A 166 g battery pack hangs under each of three outrigger tubes, and users change it by hand. Seen from the side, the datum is the tube's axis above the pack's middle. The tube is 12 mm outside with a 1 mm wall, and has a 3.1 mm hole underneath, 43 mm outward. Clamp caps come down over it with 2.2 x 9.5 mm thread-forming screws 8.5 mm to each side. The pack is 107 x 42.4 x 20 mm, its middle 29.4 mm down; on its inboard end a socket 12 mm wide and 6.8 mm high stands 1.5 mm proud, 14.4 mm above the middle. A lid closes one flank. Its two end latches are 14 mm wide and stand 110.9 mm apart, each with a window 8.7 mm high and 3.7 mm wide, centred 13.5 mm behind the open face and 6 mm below the pack's middle. Hard landings reach 20 g. The yearly need is 120.

Sintered PA12 lets walls, clamps and catches grow as one piece, which suits 120 a year without a mould. The walls are 1.5 mm and the outside is 110.5 x 46 x 21.8 mm, so the pack has about 0.5 mm of play along its length.

Two saddles, 86 mm apart, form the lower halves of the tube clamps. With about 17 g for the box and 6 g for the lid, they share 0.189 x 9.81 x 20 = 37 N in a hard landing. A 3 mm peg on the outer one enters the tube's hole and stops the box from turning or sliding.

The pack's proud socket runs in a slot of the inboard end wall. As it sits above the middle, the pack goes in one way only. Notches 28 mm wide in the top and bottom walls let finger and thumb grip the pack. Barbs 1.2 mm high catch the lid's windows, and ribs beside them guide the latches.

The part in OpenSCAD (millimetres):

```openscad
// Battery box.

$fn = 96;
eps = 0.01;

ARM_Z = 272;
SLIP = 0.2;  // the peg's root sinks this far into the saddle
PILOT_D = 1.7;
PEG_D = 3;
ARM_D = 12;
ARM_WALL = 1;
CLAMP_L = 8;
CLAMP_W = 22.4;
CLAMP_SCREW_Y = 8.5;
CLAMP_GAP = 0.3;
SADDLE_H = ARM_D / 2 + 0.6;
BOX_L = 110.5;
BOX_W = 21.8;
BOX_H = 46;
BOX_WALL = 1.5;
BOX_CLAMPS = [-43, 43];
BOX_MID = -SADDLE_H - BOX_H / 2 + 0.2;  // below the tube's axis
LATCH_W = 14;
LATCH_DROP = 6;
// ribs lead each latch onto its barb
GUIDE_W = 2.4;
GUIDE_H = 2.2;
GUIDE_L = 11;
GUIDE_LEAD = 3;
GUIDE_PLAY = 0.25;
// finger and thumb take the pack through a notch in the top and the bottom wall
GRIP_W = 28;
GRIP_DEPTH = 12;
BARB = 1.2;
BARB_START = 12;
BARB_RAMP = 2.4;
BARB_L = 3;
BARB_W = 8;
PLUG_Z = 257;
PACK_NOSE = [12, 6.8];  // the pack's socket stands proud, so the pack goes in one way only

BOX_BACK = BOX_W / 2;
BOX_FRONT = -BOX_W / 2;
LATCH_Z = BOX_MID - LATCH_DROP;
BARB_Y = BOX_FRONT + BARB_START;

module rounded_rectangle(l, h, r) {
    offset(r = r) square([l - 2 * r, h - 2 * r], center = true);
}

// The lower half of a clamp on the tube.
module saddle() {
    translate([-CLAMP_L / 2, -CLAMP_W / 2, -SADDLE_H])
        cube([CLAMP_L, CLAMP_W, SADDLE_H - CLAMP_GAP]);
}

module saddle_holes() {
    rotate([0, 90, 0]) cylinder(d = ARM_D, h = 20, center = true);
    for (y = [-CLAMP_SCREW_Y, CLAMP_SCREW_Y])
        translate([0, y, -SADDLE_H - 2]) cylinder(d = PILOT_D, h = SADDLE_H + 2);
}

module saddle_peg() {
    translate([0, 0, -ARM_D / 2 - SLIP]) cylinder(d = PEG_D, h = ARM_WALL + SLIP);
}

module shell() {
    difference() {
        translate([0, 0, BOX_MID]) rotate([90, 0, 0])
            linear_extrude(BOX_W, center = true)
                rounded_rectangle(BOX_L, BOX_H, 2.5);
        translate([0, BOX_BACK - BOX_WALL, BOX_MID]) rotate([90, 0, 0])
            linear_extrude(BOX_W)
                rounded_rectangle(BOX_L - 2 * BOX_WALL, BOX_H - 2 * BOX_WALL, 1.3);
    }
}

module grip() {
    translate([0, BOX_FRONT, BOX_MID - BOX_H]) linear_extrude(BOX_H - BOX_MID)
        hull()
            for (side = [-1, 1])
                translate([side * (GRIP_W / 2 - GRIP_DEPTH), 0]) circle(GRIP_DEPTH);
}

// barbs for the lid
module barb() {
    translate([BOX_L / 2, BARB_Y, LATCH_Z]) linear_extrude(BARB_W, center = true)
        polygon([[-eps, 0], [0, 0], [BARB, BARB_RAMP], [BARB, BARB_L], [-eps, BARB_L]]);
}

module guides() {
    near = LATCH_W / 2 + GUIDE_PLAY;
    far = near + GUIDE_W;
    translate([BOX_L / 2 - eps, BOX_FRONT, LATCH_Z]) rotate([90, 0, 90])
        linear_extrude(GUIDE_H + eps)
            for (up = [-1, 1])
                polygon([
                    [0, up * far],
                    [0, up * (far - 0.8)],
                    [GUIDE_LEAD, up * near],
                    [GUIDE_L, up * near],
                    [GUIDE_L, up * far]
                ]);
}

module latch_seat() {
    barb();
    guides();
}

// the pack's socket slides along this slot
module socket_slot() {
    height = PACK_NOSE[1] + 0.8;
    translate([-BOX_L / 2 - eps, BOX_FRONT - eps, PLUG_Z - ARM_Z - height / 2])
        cube([BOX_WALL + 2 * eps, PACK_NOSE[0] / 2 + 0.3 - BOX_FRONT + eps, height]);
}

difference() {
    union() {
        shell();
        for (x = BOX_CLAMPS) translate([x, 0, 0]) saddle();
    }
    for (x = BOX_CLAMPS) translate([x, 0, 0]) saddle_holes();
    grip();
    socket_slot();
}
translate([BOX_CLAMPS[1], 0, 0]) saddle_peg();
latch_seat();
mirror([1, 0, 0]) latch_seat();
```
